Inside a right-angle gearbox, this gear and shaft take the drive from the pinion and pass it to a sun gear. Measure x along the shaft from the crossing of the two axes.

- Pinion, on the axis at right angles: 18 teeth, module 3 at the outer end, face 12 mm, 22.5 degree pressure angle, 30 degree right-hand spiral. Ratio 1:1.
- Two bearings, 35 mm bore, from x = 34 to 62, then a KM7 locknut, M35 x 1.5, 8 mm thick.
- Sun gear: its 20.07 mm shank is pressed in from the output end and fills x = 20.5 to 34. A 23 mm washer and M8 screw hold it at x = 20.5. Its 14 mm stem runs on toward the output and must be free to bend.
- The press fit mustn't swell the bearing seats noticeably.
- The shaft must slide out of its housing toward the output with its bearings on, so the gear has to pass a 58 mm opening.
- Torque 44 N m, 88 in an emergency stop; greased.
- The shop can't grind teeth.

Between the gear's back at x = 30.5 and the bearing at 34 there is only 3.5 mm of hub, too short for a key. Gear and shaft are therefore one piece of 16MnCr5. It is turned, its teeth are ball milled, case hardened and polished, and its bore is ground. Journal and shoulder are ground last, with the sun gear in place. Only the teeth are hardened, so the thread stays tough.

The mate asks for 18 teeth with a left-hand spiral. They are 1.8 modules deep with a full round root, and crowned by 0.015 mm, so that small errors don't load their ends. The rim is cut to 57 mm to pass the 58 mm opening.

The 20 mm press bore ends at x = 34, where the first bearing starts, so the fit grips inside the gear's head. Its swelling still runs on a little: the 44 mm hub grows by about 0.07 x 20 / 44 = 0.03 mm, and roughly half of that is left where the first bearing seat starts, more than the 0.011 mm tolerance of a k5 journal. So the journal is turned to 35.2 mm and ground to size only after the sun gear is pressed in, with the shaft held by its bevel teeth. The grit is then washed out from round the sun's stem, and shaft and sun gear are only replaced together, as the seat would shrink without its sun. The model below draws the journal at its finished size. Beyond x = 34 the bore opens to 21 mm, which leaves 3.5 mm all round the sun's stem and a 7 mm wall under the bearings.

Two flats, 41 mm apart on the 44 mm hub, hold the shaft while the locknut is tightened.

CAD program (CadQuery, mm):

```python
"""Bevel shaft. It is built along z, which is the brief's x, from the same crossing of the axes."""

import math
import cadquery as cq

SEAT_FIT = 0.01  # on a k5 journal, which is ground to size after the sun gear is pressed in
EDGE, LEAD_IN, MOUTH = 0.5, 0.8, 0.3
FINE_RELIEF = 2.5
BEARING_BORE = 35
BEARING_W = 14
JOURNAL_D = BEARING_BORE + SEAT_FIT
LOCKNUT_T = 8
BEVEL_TEETH, BEVEL_MODULE, BEVEL_FACE, BEVEL_BACKLASH = 18, 3, 12, 0.06
BEVEL_PRESSURE_ANGLE = 22.5
SPIRAL_ANGLE = 30
TRACE_RADIUS = 38.1
PITCH_CONE = 45
BEVEL_ADDENDUM, BEVEL_FOOT, BEVEL_DEDENDUM = 0.8, 0.7, 1  # modules; from the foot of the involute the root is one full round
ROOT_SWEEP = 77  # degrees of that round to each side
CROWNING, TIP_RELIEF = 0.015, 0.01  # off each flank at toe and heel, and at the tip
CONE_DISTANCE = BEVEL_TEETH * BEVEL_MODULE / 2 / math.sin(math.radians(PITCH_CONE))
FACE_CONE = PITCH_CONE + math.degrees(math.atan(BEVEL_ADDENDUM * BEVEL_MODULE / CONE_DISTANCE))
FOOT_CONE, ROOT_CONE = (PITCH_CONE - math.degrees(math.atan(depth * BEVEL_MODULE / CONE_DISTANCE)) for depth in (BEVEL_FOOT, BEVEL_DEDENDUM))
BEVEL_D = 57
BEVEL_HUB_D = 44
BEVEL_TOE = 20.5
BEVEL_BACK = 30.5
HUB_FLATS = 41
X_BEARING = 34
X_LOCKNUT = X_BEARING + 2 * BEARING_W
X_SHAFT_END = X_LOCKNUT + LOCKNUT_T
NUT_RELIEF_D = 32.7
SUN_SHANK_D = 20
QUILL_ROOM_D = 21


def relief_at(d, x):
    """A thread's relief that reaches just past the bearing's face at x: diameter, from, to."""
    return d, x + EDGE - FINE_RELIEF, x + EDGE


def chamfered(rows, side):
    """An outline as (radius, z) with its chamfers cut. side is 1 for an outside and -1 for a bore."""
    corners = [cq.Vector(row[0] / 2, row[1]) for row in rows]
    corners = [corners[0] - cq.Vector(side, 0), *corners, corners[-1] - cq.Vector(side, 0)]
    points = []
    for row, before, corner, after in zip(rows, corners, corners[1:], corners[2:]):
        cut = [corner + (other - corner).normalized() * row[2] for other in (before, after)] if len(row) > 2 else [corner]
        points += [(p.x, p.y) for p in cut]
    return points


def bevel_profile(share):
    """The cone angle and half the gap's angle about the axis, in radians. share is 0 in the middle of the root, 1 at the foot of the involute and 2 at the tip."""
    pitch, root, foot, face, sweep = (math.radians(a) for a in (PITCH_CONE, ROOT_CONE, FOOT_CONE, FACE_CONE, ROOT_SWEEP))
    base = math.asin(math.sin(pitch) * math.cos(math.atan(math.tan(math.radians(BEVEL_PRESSURE_ANGLE)) / math.cos(math.radians(SPIRAL_ANGLE)))))

    def involute(g):
        return math.acos(math.cos(g) / math.cos(base)) / math.sin(base) - math.acos(math.tan(base) / math.tan(g))

    cone = foot + (face - foot) * max(share - 1, 0)
    half_gap = math.pi / 2 / BEVEL_TEETH + involute(cone) - involute(pitch)
    if share >= 1:
        return cone, half_gap
    return root + (foot - root) * (1 - math.cos(share * sweep)) / (1 - math.cos(sweep)), half_gap * math.sin(share * sweep) / math.sin(sweep)


def bevel_flank(distance, share, hand):
    """A point of the first tooth gap: a crowned spherical involute along a circular trace. The sign of share picks the flank; hand is 1 or -1."""
    pitch, spiral, mean = math.radians(PITCH_CONE), math.radians(SPIRAL_ANGLE), CONE_DISTANCE - BEVEL_FACE / 2
    centre = math.sqrt(mean**2 + TRACE_RADIUS**2 - 2 * mean * TRACE_RADIUS * math.sin(spiral))

    def trace(r):
        return math.acos((r**2 + centre**2 - TRACE_RADIUS**2) / (2 * r * centre))

    cone, half_gap = bevel_profile(abs(share))
    relief = BEVEL_BACKLASH / 4 + CROWNING * (2 * (distance - mean) / BEVEL_FACE) ** 2 + TIP_RELIEF * max(2 * abs(share) - 3, 0) ** 2
    half_gap += min(abs(share), 1) * relief / (distance * math.sin(pitch))
    turn = math.pi / BEVEL_TEETH + math.copysign(half_gap, share) + hand * (trace(distance) - trace(mean)) / math.sin(pitch)
    return cq.Vector(distance * math.sin(cone) * math.cos(turn), distance * math.sin(cone) * math.sin(turn), distance * math.cos(cone))


def bevel_gap(hand):
    """One tooth gap, lofted through sections square to the gear's axis."""
    shares = [0.25, 0.5, 0.75, 1, 1.1, 1.25, 1.45, 1.65, 1.85, 2.1]
    shares = [*(-share for share in shares[::-1]), 0, *shares]
    sections = []
    for z in range(17, 32, 2):
        points = [bevel_flank(z / math.cos(bevel_profile(abs(share))[0]), share, hand) for share in shares]
        along = [math.copysign(min(abs(share), 1) + 3 * max(abs(share) - 1, 0), share) for share in shares]
        sections.append(cq.Wire.assembleEdges([cq.Edge.makeSpline(points, parameters=along), cq.Edge.makeLine(points[-1], points[0])]))
    return cq.Solid.makeLoft(sections)


RIGHT_HAND = 1  # despite the name, 1 cuts a left-hand spiral: anticlockwise from toe to heel, seen from the toe
HEEL_SUM, TOE_SUM = (r / math.cos(math.radians(PITCH_CONE)) for r in (CONE_DISTANCE, CONE_DISTANCE - BEVEL_FACE))  # radius + z on the end cones
FACE_SLOPE = math.tan(math.radians(FACE_CONE))
TOE_TIP_Z = TOE_SUM / (1 + FACE_SLOPE)
TOE_TIP_D = 2 * TOE_TIP_Z * FACE_SLOPE
BEVEL_RIM = [(TOE_TIP_D, TOE_TIP_Z), (BEVEL_D, BEVEL_D / 2 / FACE_SLOPE), (BEVEL_D, HEEL_SUM - BEVEL_D / 2), (2 * (HEEL_SUM - BEVEL_BACK), BEVEL_BACK), (BEVEL_HUB_D, BEVEL_BACK, LEAD_IN)]
BEVEL_FRONT = [(TOE_TIP_D - 0.6, TOE_TIP_Z), (2 * (TOE_SUM - BEVEL_TOE) - 0.6, BEVEL_TOE)]
NUT_GROOVE = relief_at(NUT_RELIEF_D, X_LOCKNUT)
DRIVEN_OUTSIDE = [*BEVEL_RIM, (BEVEL_HUB_D, X_BEARING, MOUTH), (JOURNAL_D, X_BEARING, EDGE), (JOURNAL_D, NUT_GROOVE[1]),
                  (NUT_GROOVE[0], NUT_GROOVE[1]), (NUT_GROOVE[0], NUT_GROOVE[2]),
                  (BEARING_BORE, NUT_GROOVE[2]), (BEARING_BORE, X_SHAFT_END, 1)]
DRIVEN_INSIDE = [*BEVEL_FRONT, (SUN_SHANK_D, BEVEL_TOE, MOUTH), (SUN_SHANK_D, X_BEARING), (QUILL_ROOM_D, X_BEARING + 1.5), (QUILL_ROOM_D, X_SHAFT_END, EDGE)]

shaft = (
    cq.Workplane("XZ")
    .polyline([*chamfered(DRIVEN_OUTSIDE, 1), *chamfered(DRIVEN_INSIDE, -1)[::-1]])
    .close()
    .revolve(360, (0, 0, 0), (0, 1, 0))
)

# two flats hold it against the locknut
flats = (
    cq.Workplane("XY", origin=(0, 0, BEVEL_BACK))
    .rarray(1, (BEVEL_D + HUB_FLATS) / 2, 1, 2)
    .rect(BEVEL_D, (BEVEL_D - HUB_FLATS) / 2)
    .extrude(X_BEARING - BEVEL_BACK)
)
shaft = shaft.cut(flats)

gap = bevel_gap(RIGHT_HAND)
gaps = [gap.moved(cq.Location((0, 0, 0), (0, 0, 1), i * 360 / BEVEL_TEETH)) for i in range(BEVEL_TEETH)]

result = cq.Workplane(obj=shaft.val().cut(*gaps).clean())
```
